- Closes the end of a water tunnel to fingers and lets a propeller's flow through, in both directions.
- The tunnel's bore is 74 mm. The guard stands in a seat 80.2 mm in diameter and at least 9 mm deep, on the same axis.
- A 12 mm test finger must not pass anywhere.
- A fingertip may push with 30 N at any point.
- Sea water, with sun on those in the upper side.
- 16 a year.

Rings stop a finger with little material in the flow. Five of them, 6 mm apart and 1.4 mm wide, leave gaps of 4.6 mm, 6.3 mm at the rim and a centre hole of 10.6 mm, all under 12. Six spokes 2 mm wide join them to a 3 mm rim. About three quarters of the bore stays open.

The ribs are narrow but 8 mm deep, because the finger pushes along the tunnel. On the outer ring a span is 31 mm between spokes: 30 x 31 / 8 over 14.9 mm³ gives 8 MPa.

ASA bears sun and sea. Printed flat, the piece needs no support, and its ribs bend along the layers. The rim measures 80.0 mm, so it drops into its seat with 0.1 mm all round for glue and ends at least 1 mm below the edge.

The part in CadQuery (millimetres):

```python
"""Guard."""

import cadquery as cq

BORE = 74
GUARD_D, GUARD_T, GUARD_RINGS, GUARD_RIB, GUARD_SPOKES = 80, 8, range(6, 31, 6), 1.4, 6

guard = cq.Workplane("XY").circle(GUARD_D / 2).circle(BORE / 2).extrude(GUARD_T)

spoke_length = BORE / 2 + 1 - GUARD_RINGS[0]
spokes = (
    cq.Workplane("XY")
    .polarArray(GUARD_RINGS[0] + spoke_length / 2, 90, 360, GUARD_SPOKES)
    .rect(spoke_length, 2)
    .extrude(GUARD_T)
)
guard = guard.union(spokes)

for radius in reversed(GUARD_RINGS):
    ring = (
        cq.Workplane("XY")
        .circle(radius + GUARD_RIB / 2)
        .circle(radius - GUARD_RIB / 2)
        .extrude(GUARD_T)
    )
    guard = guard.union(ring)

result = guard
```
